Needed at 100,000 a year, this shaft carries a cleaning disc of a window robot and turns it with 2.0 N m, or 2.8 N m at stall. In mm above the glass, an 8 x 16 x 5 bearing sits at z = 26 to 31 and a 6 x 13 x 5 bearing at z = 53.7 to 58.7; between them a plastic gear with a hub 10 long and 13 across, ending at z = 51.5, pushes sideways with up to 169 N at z = 47.5. The disc's plastic hub, from z = 10.6 to 23.5, must come off from below for service and can get wet. Suction and handling load the shaft endwise with 40 N, up or down, and the robot's weight of 12.6 N can hang on the disc, sideways at the glass.

The lower end sees water, so I turn the shaft from 303 stainless, which also cuts well. Both bearing seats are turned in one chucking: 8.008 mm below for a light press, 5.99 mm above so that the bearing can slide on.

A 10 mm collar from z = 31 to 41.5 rests on the lower bearing and carries the gear. A shoulder 0.2 mm under the upper bearing takes the opposite thrust, and a clip in a 5 mm groove holds the gear down. The groove lies above the gear, where no torque passes.

Gear and disc are driven by milled flats 6 mm apart, which plastic hubs can be moulded to fit. An M4 thread 9.5 mm deep in the lower end takes the disc's screw. That end is the weakest in torsion. Counted as a 6 mm round with a 4 mm hole, it sees 82 MPa at 2.8 N m, which 303 bears.

The model, in build123d:

```python
"""Output shaft."""

import math
from build123d import *

RIB_DRAFT = 0.6
HUB_TOP = 23.5
HUB_FLOOR = 10.6
GEAR_TOP = 51.5
END_PLAY = 0.2  # between shoulder and upper bearing; the shaft's top ends as far below the bearing's top
SHAFT_D, SHAFT_FLATS, COLLAR_D, COLLAR_TOP, CLIP_GROOVE = 8, 6, 10, 41.5, (5, 0.8)  # groove for a DIN 6799 clip
SHAFT_TAP, SHAFT_TAP_DEPTH, SHAFT_DRILL, SHAFT_DRILL_DEPTH, SHAFT_MOUTH, SHAFT_CHAMFER = 4, 9.5, 3.3, 12, 4.6, 0.3
LOWER_BEARING, LOWER_BEARING_Z, UPPER_BEARING, UPPER_BEARING_Z = (8, 16, 5), 26, (6, 13, 5), 53.7  # 688 and 686, both sealed


def tan(degrees):
    return math.tan(math.radians(degrees))


def oblong(at, width, length, radius=0, turn=0):
    with BuildSketch() as outline:
        with Locations(Location(at, turn)):
            if radius:
                RectangleRounded(width, length, radius)
            else:
                Rectangle(width, length)
    return outline.sketch


def half_section(*points):
    """A profile of (radius, z) points to revolve about z."""
    return Plane.XZ * Face(Wire.make_polygon(points))


def prism(outline, z0, z1, draft=RIB_DRAFT):
    """The outline drawn from z0 to z1, up or down, narrowing by the draft as it goes."""
    face = outline.faces()[0]
    face = face if face.normal_at().Z > 0 else -face
    rise = Vector(0, 0, abs(z1 - z0))
    solid = Solid.extrude_taper(face, rise, draft) if draft else Solid.extrude(face, rise)
    return (solid if z1 > z0 else solid.mirror(Plane.XY)).translate((0, 0, z0))


def flat_ring(inner, outer, thickness):
    with BuildPart() as ring:
        with BuildSketch():
            Circle(outer)
            Circle(inner, mode=Mode.SUBTRACT)
        extrude(amount=thickness)
    return ring.part


UPPER_SEAT_TOP = UPPER_BEARING_Z + UPPER_BEARING[2]
COLLAR_Z, JOURNAL_Z, SHAFT_TOP, WHEEL_FLATS_TOP = LOWER_BEARING_Z + LOWER_BEARING[2], UPPER_BEARING_Z - END_PLAY, UPPER_SEAT_TOP - END_PLAY, HUB_TOP + 0.5
SLIP_R, SEAT_R, JOURNAL_R = (SHAFT_D - 0.04) / 2, (SHAFT_D + 0.008) / 2, (UPPER_BEARING[0] - 0.01) / 2  # hubs slip on, the lower bearing is pressed on, the upper one floats
SHAFT_OUTLINE = [  # radius and height, from the wheel's end up
    (SLIP_R - SHAFT_CHAMFER, HUB_FLOOR), (SLIP_R, HUB_FLOOR + SHAFT_CHAMFER), (SLIP_R, LOWER_BEARING_Z - 1), (SEAT_R, LOWER_BEARING_Z - 0.5), (SEAT_R, COLLAR_Z),
    (COLLAR_D / 2, COLLAR_Z), (COLLAR_D / 2, COLLAR_TOP), (SLIP_R, COLLAR_TOP), (SLIP_R, JOURNAL_Z), (JOURNAL_R, JOURNAL_Z),
    (JOURNAL_R, SHAFT_TOP - SHAFT_CHAMFER), (JOURNAL_R - SHAFT_CHAMFER, SHAFT_TOP),
]
CLIP_Z0 = GEAR_TOP + 0.15

drilled = HUB_FLOOR + SHAFT_DRILL_DEPTH
hole = [(0, drilled + SHAFT_DRILL / 2 / tan(70)), (SHAFT_DRILL / 2, drilled), (SHAFT_DRILL / 2, HUB_FLOOR + SHAFT_TAP_DEPTH), (SHAFT_TAP / 2, HUB_FLOOR + SHAFT_TAP_DEPTH),
        (SHAFT_TAP / 2, HUB_FLOOR + (SHAFT_MOUTH - SHAFT_TAP) / 2), (SHAFT_MOUTH / 2, HUB_FLOOR)]
with BuildPart() as shaft:
    revolve(half_section(*SHAFT_OUTLINE, (0, SHAFT_TOP), *hole), Axis.Z)
    add(flat_ring(CLIP_GROOVE[0] / 2, SHAFT_D, CLIP_GROOVE[1]).translate((0, 0, CLIP_Z0)), mode=Mode.SUBTRACT)
    for z0, z1 in ((HUB_FLOOR, WHEEL_FLATS_TOP), (COLLAR_TOP, JOURNAL_Z)):
        add([prism(oblong((0, side * (SHAFT_FLATS / 2 + 2)), 2 * SHAFT_D, 4), z0, z1, 0) for side in (1, -1)], mode=Mode.SUBTRACT)

result = shaft.part
```
